- Holds a depth camera beside a robot's gripper, looking along the tool.
- Datum: the tool axis, y toward the camera.
- It is clamped between a 70 mm round spacer and the gripper's 75 mm base, by four M6 screws on a 50 mm circle at 45° to y. The room between them will be made to suit, up to 5 mm.
- A 31.46 mm spigot and, at y = 25, a 6 mm dowel pass through.
- The camera, 90 x 25 mm, sits at y = 60 on a block of 64 x 20 mm, with two M3 screws 45 mm apart.
- A plug and its cable stand 57 mm from the axis, square to y.
- Users knock the camera: allow 100 N along the tool axis.
- 600 a year.

All its faces lie in one plane, so it is a flat blank: 4 mm 5052-H32, cut by laser, with no tooling.

A disc of 86 mm lies in the clamped stack and stays 14 mm clear of the plug. A neck 24 mm wide leads from it to a 64 x 20 mm pad that matches the camera's block. The inner corners are rounded to 3 mm.

The neck is the weak section. A 100 N knock on the camera's middle acts about 19 mm beyond the disc's edge, so 1,900 N mm / (24 x 4² / 6) = 30 MPa. On the camera's far corner, bending and twist together come to about 85 MPa, about half of this alloy's yield.

The centre hole is 31.8 mm and the dowel hole 6.3, both loose. The spigot and dowel locate the gripper, and a laser-cut edge mustn't fight them. The camera only needs to stay where the screws clamp it.

CAD program (CadQuery, mm):

```python
"""Camera plate."""

import cadquery as cq

CLEARANCE = {2: 2.4, 2.5: 2.9, 3: 3.4, 4: 4.5, 6: 6.6, 8: 9}
FLANGE_CIRCLE = 50
FLANGE_RECESS = 31.5
FLANGE_DOWEL = 6
CAMERA_PLATE, CAMERA_PLATE_D, CAMERA_NECK = 4, 86, 24
CAMERA_Y = 60
CAMERA_SCREWS = 45
CAMERA_BLOCK = (64, 20, 13)

neck = cq.Workplane("XY").center(0, CAMERA_Y / 2).rect(CAMERA_NECK, CAMERA_Y).extrude(CAMERA_PLATE)
block = cq.Workplane("XY").center(0, CAMERA_Y).rect(*CAMERA_BLOCK[:2]).extrude(CAMERA_PLATE)

plate = (
    cq.Workplane("XY")
    .circle(CAMERA_PLATE_D / 2)
    .extrude(CAMERA_PLATE)
    .union(neck)
    .union(block)
    .edges("|Z")
    .filter(lambda e: e.Center().y > 1)
    .fillet(3)
)

plate = (
    plate.faces(">Z")
    .workplane(origin=(0, 0, CAMERA_PLATE))
    .pushPoints([(0, 0)])
    .hole(FLANGE_RECESS + 0.3)
    .pushPoints([(0, FLANGE_CIRCLE / 2)])
    .hole(FLANGE_DOWEL + 0.3)
    # flange screws
    .polarArray(FLANGE_CIRCLE / 2, 45, 360, 4)
    .hole(CLEARANCE[6])
    # camera screws
    .pushPoints([(side * CAMERA_SCREWS / 2, CAMERA_Y) for side in (1, -1)])
    .hole(CLEARANCE[3])
)

result = plate
```
